This shelf carries 8 kg of samples in a cabinet dried by silica gel on its floor, and it has to take a box of 220 x 280 mm, let vapour through to the gel and slide out 100 mm by hand. It runs in two side rails 320 mm long, with grooves 5.6 mm high: from the shelf's centre line, the supporting flanges begin at 123 mm and the groove walls stand at 129.8 mm on each side, while a stop lies 166 mm behind the centre and the cabinet's front plane 175.5 mm ahead of it. Pushed home, it may sag 2 mm under load, of which the rails already use 0.7 mm; it is wiped with detergent and 70% ethanol, and 4,000 are made a year.

Sag decides the thickness. I work with 80 N in a line from front to back along the middle of the 246 mm span; a single heavy jar at the front edge is to be tested. A stainless sheet 320 mm deep and 2 mm thick then sags 80 x 246³ / (48 x 193,000 x 213) = 0.6 mm, or 1.3 mm with the rails. At 1.5 mm the sheet alone would sag 1.4 mm and the total would reach 2.1 mm, over the limit.

The shelf is a flat plate, laser cut in stainless 304 and brushed, which also breaks the cut edges. It needs no bends or coating, wipes clean and goes in either way round.

It is 258 mm wide, so each edge has 0.8 mm of side play and rests on 6 mm of flange. Corners cut off by 5 mm lead it into the grooves. Twelve 10 mm holes, in three rows of four, let vapour down to the gel; where a box covers them, it passes round the shelf's edges.

The model, in FreeCAD:

```python
"""Shelf."""

import FreeCAD as App
import Part
from FreeCAD import Vector

SHELF_W, SHELF_D, SHELF_T, SHELF_CORNER = 258, 320, 2, 5
SHELF_HOLE, SHELF_HOLES = 10, (3, 4)


def shelf_holes():
    across, along = SHELF_HOLES
    dx, dy = SHELF_W / (across + 1), SHELF_D / (along + 1)
    return [
        Vector((i - (across - 1) / 2) * dx, (j - (along - 1) / 2) * dy, 0)
        for i in range(across)
        for j in range(along)
    ]


x, y, c = SHELF_W / 2, SHELF_D / 2, SHELF_CORNER
outline = Part.makePolygon([
    Vector(x, -y + c, 0),
    Vector(x, y - c, 0),
    Vector(x - c, y, 0),
    Vector(-x + c, y, 0),
    Vector(-x, y - c, 0),
    Vector(-x, -y + c, 0),
    Vector(-x + c, -y, 0),
    Vector(x - c, -y, 0),
    Vector(x, -y + c, 0),
])
plate = Part.Face(outline).extrude(Vector(0, 0, SHELF_T))
holes = [Part.makeCylinder(SHELF_HOLE / 2, SHELF_T, p) for p in shelf_holes()]
shelf = plate.cut(holes)

result = shelf
Part.show(result)
```
